On top of an underwater vehicle's hull, this part holds the carrying rail at mid-length and takes the davit's lifting eye. All heights are from the hull's axis: the PVC coupling below offers a seat of 120 mm radius, in a groove 25.4 mm wide, with a 6 mm dowel standing 6 mm out of its top; the 14 mm rail runs fore and aft at 146 mm and must slide freely; the eye screws into a brass socket, 17.9 mm across and 28 mm long, which stands upright with its top at 164 mm and has the rail passing through it. The lift is 560 N upward, in sea water and on deck. Thirty are needed each year.

The lift goes from the eye to its socket, from there to the rail, and from the rail into this part, which must pass 560 N to the coupling. PVC plate, 25 mm thick, fits the groove and can be solvent-welded to it. The outline is milled and the holes are drilled, which needs no tooling at 30 a year.

The foot follows the 120 mm radius for about 97 mm. That gives the weld some 2,400 mm² and a mean pull of 0.23 MPa. The sides taper to a top with 22 mm corners.

The rail's hole is 14.1 mm, so the rail slides, with a countersunk mouth for threading it in. The socket's 18 mm hole crosses it and leaves about 126 mm² for the rail to bear on: 4.4 MPa. Above the rail 11 mm of PVC remains. The socket's hole stops 1.8 mm short of the dowel's, drill points included.

The part in build123d (millimetres):

```python
"""Middle lug: x across, y up from the hull's axis, z aft from the middle of the plate."""

from math import radians, sqrt, tan
from typing import NamedTuple
from build123d import *

PITCH = {2: 0.4, 2.5: 0.45, 3: 0.5, 4: 0.7, 5: 0.8, 6: 1.0, 8: 1.25}  # ISO 261 coarse
CORE = {2: 1.6, 2.5: 2.05, 3: 2.5, 4: 3.3, 5: 4.2, 6: 5.0, 8: 6.8}  # tap drills
SLIP = 0.1  # play across the rail, added to its hole
AXIS_Z = 249
HULL_R = 112.5
BAND_GROOVE_R = 120
FRAME_T = 25
LUG_Z, LUG_BASE, LUG_TOP, LUG_R = 413, 49, 36, 22
RAIL_Z, RAIL_D = 395, 14
EYE_SOCKET_D = 18
EYE_SOCKET_L = 28
PAD_W, PAD_T = 36, 6  # for a notch in the top, which this lug does not have


class Drilling(NamedTuple):
    """One kind of hole. A tapped blind hole has its thread to depth, and its core runs on below."""
    d: float
    depth: float
    through: bool = False
    tapped: bool = False
    reamed: bool = False
    flat: bool = False
    sink: float = 0

    @property
    def core_depth(self):
        return self.depth + (round(2 * PITCH[self.d] + 0.5) if self.tapped and not self.through else 0)


def outline(*corners, plane=Plane.XZ):
    """A sketch through corners (u, v); (u, v, "C", size) is chamfered and (u, v, "R", size) rounded."""
    with BuildSketch(plane) as sketch:
        Polygon(*[corner[:2] for corner in corners], align=None)
        for u, v, *edge in corners:
            if edge:
                (chamfer if edge[0] == "C" else fillet)(sketch.vertices().sort_by_distance((u, v, 0))[0], edge[1])
    return sketch.sketch


def block(x, y, z, mode=Mode.ADD):
    with Locations((sum(x) / 2, sum(y) / 2, sum(z) / 2)):
        Box(abs(x[1] - x[0]), abs(y[1] - y[0]), abs(z[1] - z[0]), mode=mode)


def drill(*patterns):
    """Sinks each (places, Drilling) along -z of its places."""
    for places, hole in patterns:
        r, over = hole.d / 2, 2
        mouth = [(hole.sink / 2, over), (hole.sink / 2, 0), (r, r - hole.sink / 2)] if hole.sink else [(r, over)]
        floor = [(r, -hole.depth)]
        if hole.tapped and not hole.through:
            r = CORE[hole.d] / 2
            floor += [(r, -hole.depth), (r, -hole.core_depth)]
        point = 0 if hole.flat or hole.through else r * tan(radians(31))
        cutter = Solid.revolve(outline((0, over), *mouth, *floor, (0, -hole.core_depth - point)).face(), 360, Axis.Z)
        with Locations(*places):
            add(cutter, mode=Mode.SUBTRACT)


def frame(origin, z, x=None):
    return Plane(origin=origin, x_dir=x, z_dir=z).location


DOWEL_HOLE = Drilling(6, 6.5)
RAIL_PLACE, RAIL_HOLE = Pos(0, RAIL_Z - AXIS_Z, FRAME_T / 2), Drilling(RAIL_D + SLIP, FRAME_T + 1, through=True, sink=RAIL_D + 1)
EYE_PLACE = frame((0, LUG_Z - AXIS_Z, 0), (0, 1, 0), (0, 0, 1))
MIDDLE_LUG_HOLES = [([EYE_PLACE], Drilling(EYE_SOCKET_D, EYE_SOCKET_L + 0.5)), ([frame((0, BAND_GROOVE_R, 0), (0, -1, 0))], DOWEL_HOLE), ([RAIL_PLACE], RAIL_HOLE)]
NOTCH_W = PAD_W + 0.4
seat_r = BAND_GROOVE_R
holes = MIDDLE_LUG_HOLES
notched = False

base, top = sqrt(HULL_R**2 - LUG_BASE**2), LUG_Z - AXIS_Z
blank = outline((LUG_BASE, base), (LUG_TOP, top, "R", LUG_R), (-LUG_TOP, top, "R", LUG_R), (-LUG_BASE, base), plane=Plane.XY)
with BuildPart() as plate:
    with BuildSketch():
        add(blank)
        Circle(seat_r, mode=Mode.SUBTRACT)
    extrude(amount=FRAME_T / 2, both=True)
    if notched:
        block((-NOTCH_W / 2, NOTCH_W / 2), (top - PAD_T, top), (-FRAME_T / 2, FRAME_T / 2), Mode.SUBTRACT)
    drill(*holes)

result = plate.part
```
